We need a hub that joins a bought wheel to the output shaft of a robot's gearbox. Twenty a year.

Zero is the face of a hardened ring on the shaft, against which the hub is clamped. From there the shaft is 24.98 mm in diameter for 29 mm, then M20 × 1.5 for a nut on a 39 mm washer. A key 8 × 7 × 25, centred at 14 mm, stands 3 mm proud. The wheel has a 50 mm centre bore, a 6 mm web and three 9 mm holes on an 88 mm circle. Its web's inner face belongs at 26 mm.

The gearbox's stationary boss, 66 mm across, ends 2 mm behind zero. The drive peaks at 87 N m both ways, and one wheel may briefly carry the whole 77 kg robot. Floors can be wet.

The key sets the material. At 87 N m it presses with 87/0.0125 = 6,960 N on 17 × 3 mm of straight flank, or 136 MPa, reversing. C45 takes that with a good margin. The hub is turned, its keyway broached, and it is zinc plated against wet floors.

It is 30 mm long, 1 mm more than the shaft's seat, so the nut clamps the hub and not the shaft's step. The boss is 44 mm across and leaves 6 mm of metal over the keyway.

A flange of 110 × 10 mm puts the wheel's web at 26 mm. A 49.94 mm pilot, 4 mm high, centres the wheel and carries its weight, so the three M8 threads only clamp. Friction has to hold 87/0.044/3 = 660 N at each. Pilot, flange and bore are turned in one chucking, so the wheel runs true.

CAD program (build123d, mm):

```python
"""Hub. z runs outward along the axle; the brief's zero, the hardened ring's face, lies at z = 96.5 (HUB_Z)."""

import math
from build123d import *

FIRST = dict(module=1, pinion=18, wheel=72, middle=30, pinion_w=16, wheel_w=14)
SECOND = dict(module=1.25, pinion=17, wheel=102, middle=50, pinion_w=26, wheel_w=20)
CASE_H = 64
GASKET_T = 0.5
COVER_Z = CASE_H + GASKET_T
BEARINGS = {"6001": (12, 28, 8), "6002": (15, 32, 9), "6004": (20, 42, 12), "6205": (25, 52, 15)}
SEAL_RING = (25, 30, 17)  # a needle bearing's hardened inner ring: the output seal runs on it, and the hub is clamped against it
KEYS = {"input": (3, 3, 10, 1.8, 1.4), "middle": (5, 5, 12, 3, 2.3), "output": (8, 7, 20, 4, 3.3), "hub": (8, 7, 25, 4, 3.3)}  # DIN 6885: b, h, l, depth in shaft and hub
COUPLING_SEAT, MIDDLE_SEAT, OUTPUT_SEAT, HUB_SEAT = 10, 17, 26, 25
LEAD = 0.5  # lead-in of bores and seats
INPUT_END, HUB_L, SHAFT_END = -15, 30, 142
SEAL_RING_Z = COVER_Z + BEARINGS["6205"][2]
HUB_Z = SEAL_RING_Z + SEAL_RING[2]
HUB_BOSS = 44
HUB_FLANGE = (110, 10)
HUB_PILOT = 50
WHEEL_PCD = 88


def polar(r, degrees, about=(0, 0)):
    return about[0] + r * math.cos(math.radians(degrees)), about[1] + r * math.sin(math.radians(degrees))


WHEEL_BOLTS = [polar(WHEEL_PCD / 2, a) for a in (60, 180, 300)]


def lead_in(d):
    """The chamfer at the mouth of a bore that runs up from z = 0."""
    return Solid.make_cone(d / 2 + LEAD, d / 2, LEAD)


KEY_AT = {"input": (COUPLING_SEAT, INPUT_END + 6.5), "middle": (MIDDLE_SEAT, FIRST["middle"] - 0.5), "output": (OUTPUT_SEAT, SECOND["middle"] - 1), "hub": (HUB_SEAT, HUB_Z + 14)}  # shaft and middle


def keyed_bore(name):
    d, (b, _, _, _, depth) = KEY_AT[name][0], KEYS[name]
    with BuildSketch(mode=Mode.PRIVATE) as bore:
        Circle(d / 2)
        Rectangle(d / 2 + depth, b, align=(Align.MIN, Align.CENTER))
    return bore.sketch


WEB_Z = HUB_Z + HUB_L - 4  # where the rim lies on the hub
HUB_OUTLINE = [(HUB_BOSS / 2, HUB_Z), (HUB_BOSS / 2, WEB_Z - HUB_FLANGE[1]), (HUB_FLANGE[0] / 2, WEB_Z - HUB_FLANGE[1]), (HUB_FLANGE[0] / 2, WEB_Z), (HUB_PILOT / 2 - 0.03, WEB_Z),
               (HUB_PILOT / 2 - 0.03, HUB_Z + HUB_L - 1), (HUB_PILOT / 2 - 1.03, HUB_Z + HUB_L)]

with BuildPart() as hub:
    with BuildSketch(Plane.XZ):
        Polygon((0, HUB_Z), *HUB_OUTLINE, (0, HUB_Z + HUB_L), align=None)
    revolve(axis=Axis.Z)
    with BuildSketch():
        add(keyed_bore("hub"))
        with Locations(*WHEEL_BOLTS):
            Circle(8 / 2)
    extrude(amount=SHAFT_END, mode=Mode.SUBTRACT)
    with Locations((0, 0, HUB_Z), Location((0, 0, HUB_Z + HUB_L), (180, 0, 0))):
        add(lead_in(HUB_SEAT), mode=Mode.SUBTRACT)

result = hub.part
```
